We need 60,000 rollers a year for a heavy self-aligning bearing, 30 in each. Datum: the roller's middle.

It rolls between two hard raceways that are 51.14 mm apart at the middle. Both are hollow along the roller, with an arc radius of 171 mm. Across it, the outer one is hollow with a radius of 171 mm and the inner one round with a radius of 119.9 mm. The bearing's clearance calls for 0.07 mm of play at each raceway. Rib flanks square to the roller's axis stand 24.9 mm away at each end, and thrust can push the roller 0.3 mm toward one of them. The inner raceway's ground track stops 23.0 mm from the middle on that side, 22.3 mm on the other.

The worst-placed roller carries about 51 kN, twice that in shocks, at up to 120 °C. The rings may tilt 0.5 degree under load. No edge may dig in.

The gap between the raceways, less the play, gives a diameter of 51 mm. A length of 49 mm leaves 0.4 mm at each rib, so 0.1 mm remains under thrust.

The profile is one arc of 167 mm radius, a little rounder than the raceways' 171. Near the ends the surfaces part by about 0.035 mm, so at 51 kN the load all but fades out at the edge. In shocks it does not: the contact would need some 29 mm each way from the middle, so about two thirds of the middle's pressure, some 1,500 MPa, is left at the edge. It rises somewhat where the corner begins, but the corner runs smoothly into the arc, and the pressure stays under the 4,000 MPa on which static ratings of roller bearings rest. Corners of 2.5 mm radius end the working length about 22.3 mm from the middle, so it just fits the ground track.

Spread over some 44 mm, 51 kN presses on the inner raceway with about 1,400 MPa, or 2,000 MPa in shocks, and more at the middle because of the crown. That calls for hard steel to some depth: tool steel O1, hardened in oil to 60 HRC. At this thickness cold heading is out, so the roller is turned from bar and parted off, then hardened and ground all over. It is symmetrical, so it can go in either way round.

The model, in CadQuery:

```python
"""Roller, about its middle, with its axis along Z. Play is 0 here: it would only add room all round."""

from math import sqrt
import cadquery as cq

ROLLER_D, ROLLER_L, ROLLER_CORNER = 51, 49, 2.5
BARREL = 167  # radius of the roller's profile


def leg(hypotenuse, side):
    return sqrt(hypotenuse**2 - side**2)


def barrel(z, play=0):
    """(r, z) of a point on the roller's profile, or so far outside it."""
    return ROLLER_D / 2 - BARREL + leg(BARREL + play, z), z


play = 0
corner = ROLLER_CORNER

z = ROLLER_L / 2 + play
section = (
    cq.Sketch()
    .segment(barrel(z, play), (0.0, z))
    .segment((0.0, -z))
    .segment(barrel(-z, play))
    .arc(barrel(-z, play), barrel(0, play), barrel(z, play))
    .assemble()
    .vertices(">X")
    .fillet(corner)
)
roller = cq.Workplane("XZ").placeSketch(section).revolve(360, (0, 0, 0), (0, 1, 0))

result = roller
```
